This shaft carries a robot's road wheel and the last gear of its gearbox. Along its axis, from the motor's face at 0, which closes that end, a bronze bush of 3 mm bore lies from 0 to 3 mm and one of 6 mm bore from 17.2 to 27.2. A gear 3.4 mm wide with a 5 mm bore has its front face at 16.8, and a 0.2 mm shim of 6.06 mm bore runs between it and the front bush. Outside, a coupler with a 6 mm bore reaches from 29 to a floor at 40.6, with an M3 set screw at 35. The wheel loads the shaft with up to 26 N at 47 mm, and a stall with 0.57 N m, which puts 67 N on the gear's teeth. Plan for 6,000 a year.

At stall, wheel and gear press on the rear bush with up to 31 + 23 = 54 N. That bends the 4.6 mm neck, 10.9 mm ahead, with 590 N mm, or 62 MPa, which plain C45 bears easily.

The diameters step up from the rear, so the gear goes on from there: a 2.97 mm journal, a 4.6 mm neck that the gear slides over, a 5.02 mm seat for a 0.02 mm press, then 5.97 mm to the tip. The step at 16.8 mm stops the gear. The neck's shoulder at 3.2 mm and the shim each leave 0.2 mm of end play, and the rear end starts at 0.4 mm, so it never rubs on the motor.

The tip, at 40.3 mm, stays 0.3 mm off the coupler's floor. A milled flat 9 mm long, 5.4 mm over, takes the set screw. Journals and gear seat are ground in one holding to run true together.

CAD program (FreeCAD, mm):

```python
"""Output shaft."""

import FreeCAD as App
import Part
from FreeCAD import Vector

LEAD_IN = 0.3
BOX_L = 21.5
BOSS_H = 6.5
END_PLAY = 0.2
FRONT_BUSH = (6, 9, 10)
REAR_BUSH = (3, 5, 3)
LIP_T = 0.8
SHIM = (6.06, 12, 0.2)  # DIN 988
OUTPUT_W = 3.4
SHAFT_D, JOURNAL_D, NECK_D, SEAT_D = 5.97, 2.97, 4.6, 5.02
SHAFT_OUT, FLAT_L, OVER_FLAT, SHAFT_START = 12.3, 9, 5.4, 0.4  # 6 mm D shaft
LIP_Z = BOX_L + BOSS_H - LIP_T
BUSH_Z = LIP_Z - FRONT_BUSH[2]
SHIM_Z = BUSH_Z - END_PLAY - SHIM[2]
SHAFT_TIP = BOX_L + BOSS_H + SHAFT_OUT


def half_section(points):
    """A straight-sided section to revolve about z, as (radius, height)."""
    corners = [Vector(r, 0, z) for r, z in points]
    return Part.Face(Part.makePolygon(corners + corners[:1]))


def shaft_profile():
    """Rear journal, neck, gear seat and main journal, as (radius, height)."""
    journal, neck, seat, main = JOURNAL_D / 2, NECK_D / 2, SEAT_D / 2, SHAFT_D / 2
    thrust, gear = REAR_BUSH[2] + END_PLAY, SHIM_Z - OUTPUT_W
    return [(journal - LEAD_IN, SHAFT_START), (journal, SHAFT_START + LEAD_IN), (journal, thrust), (neck, thrust),
            (neck, gear - 1), (seat, gear), (seat, SHIM_Z), (main, SHIM_Z), (main, SHAFT_TIP - LEAD_IN), (main - LEAD_IN, SHAFT_TIP)]


section = half_section([(0, SHAFT_START), *shaft_profile(), (0, SHAFT_TIP)])
shaft = section.revolve(Vector(0, 0, 0), Vector(0, 0, 1), 360)
flat = Part.makeBox(SHAFT_D, SHAFT_D, FLAT_L,
                    Vector(OVER_FLAT - SHAFT_D / 2, -SHAFT_D / 2, SHAFT_TIP - FLAT_L))  # flat for the set screw

result = shaft.cut(flat)
Part.show(result)
```
